A 7.5 kg battery cartridge sits in a bay with almost no room round it. Someone must be able to grip it with four fingers, draw it out and part its plug with the same pull. The grip stays on the cartridge: two per module, 8,000 a year.

Sizes are back from the cartridge's front edge and up from the bay floor.
- Cartridge: underside 4.3 mm up, top 73.3 mm up, flat front.
- The closed door is 1.9 mm in front of it.
- The case's cover is 84.1 mm up.
- Screws of 2.9 mm with 8 mm washer heads can be set 159.5 mm back, one in the underside and one in the top.
- Runners on both faces leave 16 mm on the narrower side of the screws' line.
- Load: the cartridge's full weight.

Behind the door there is only 1.9 mm, so a rigid handle is out. Webbing 1 mm thick fits there. It runs from the underside round the front to the top, so a pull acts on both faces and doesn't tip the cartridge.

Lying tight, it would give the hand no room. The top therefore has a flat fold that stores about 60 mm of extra length. Drawn out, the 70 mm across the front and this 60 mm form two legs of 65 mm, and the loop stands √(65² - 35²) = 55 mm clear of the front. That holds only at its tip. Four fingers side by side are about 80 mm wide and 20 mm thick, and round them the strap has (130 - 80) / 2 = 25 mm left for each leg. With its front bend 25 mm back, the fold would store only 40 mm and leave (110 - 80) / 2 = 15 mm, 5 mm too shallow for four. The bend therefore lies 15 mm back, which makes the fold longer but no higher. The fold is set hot so that it lies down again, and it ends 1.8 mm under the cover.

The strap is 20 mm wide, which fits between the runners. Each end has a 3 mm hole, 20 mm from the cut edge. The weight, 7.5 x 9.81 = 74 N, pulls each slanting leg with 74 / 2 x 65 / 55 = 44 N, or 44 / 17 = 2.6 N/mm² beside a hole. Polyester webbing is cut and pierced in one stroke on a heated die, which fuses the yarns at the ends and round the holes. Cut cold, they would fray and let the screws work loose.

CAD program (FreeCAD, mm):

```python
"""Pull strap. Webbing from the cartridge's underside to its top; the fold on the top draws out into a loop for the fingers."""

import math

import FreeCAD as App
import Part
from FreeCAD import Vector

M3 = 3
WALL = 2
CELL_W = 65
RUNNER_H = 4.3
CROSS_Y = 159.5
DECK = RUNNER_H + WALL
STRAP_W = 20
STRAP_T = 1
STRAP_Y = -0.8
FOLD_Y = (15, 40, 50)  # stores about 60, so that the loop takes four fingers
FOLD_H = 4
STRAP_LOW, STRAP_HIGH, STRAP_END = RUNNER_H - STRAP_T / 2, DECK + CELL_W + WALL + STRAP_T / 2, CROSS_Y + STRAP_W
STRAP = [(STRAP_END, STRAP_LOW), (STRAP_Y, STRAP_LOW), (STRAP_Y, STRAP_HIGH),
         *[(FOLD_Y[k], STRAP_HIGH + level * FOLD_H) for k, level in ((1, 0), (1, 1), (0, 1), (0, 2), (2, 2))],
         (FOLD_Y[2] + 2 * FOLD_H, STRAP_HIGH), (STRAP_END, STRAP_HIGH)]


def strap_side(points, radius, offset):
    """Edges of one side of the webbing, at an offset from its rounded centre line."""
    across = Vector(1, 0, 0)
    edges = []
    start = points[0] + across.cross((points[1] - points[0]).normalize()) * offset
    for before, corner, after in zip(points, points[1:], points[2:]):
        u = (corner - before).normalize()
        v = (after - corner).normalize()
        half = u.getAngle(v) / 2
        reach = radius * math.tan(half)
        inward = (v - u).normalize()
        a = corner - u * reach + across.cross(u) * offset
        middle = corner + inward * (radius / math.cos(half) - radius) + across.cross((u + v).normalize()) * offset
        b = corner + v * reach + across.cross(v) * offset
        edges.append(Part.LineSegment(start, a).toShape())
        edges.append(Part.Arc(a, middle, b).toShape())
        start = b
    end = points[-1] + across.cross((points[-1] - points[-2]).normalize()) * offset
    edges.append(Part.LineSegment(start, end).toShape())
    return edges


points = [Vector(-STRAP_W / 2, y, z) for y, z in STRAP]
half_t = Vector(0, 0, STRAP_T / 2)
one_side = strap_side(points, 1.5 * STRAP_T, STRAP_T / 2)
other_side = strap_side(points, 1.5 * STRAP_T, -STRAP_T / 2)
first_end, last_end = [Part.LineSegment(p - half_t, p + half_t).toShape() for p in (points[0], points[-1])]
profile = Part.Face(Part.Wire([*one_side, last_end, *reversed(other_side), first_end]))
strap = profile.extrude(Vector(STRAP_W, 0, 0))

hole = Part.makeCylinder(M3 / 2, STRAP_HIGH + STRAP_T, Vector(0, CROSS_Y, 0))
strap = strap.cut(hole)

result = strap
Part.show(result)
```
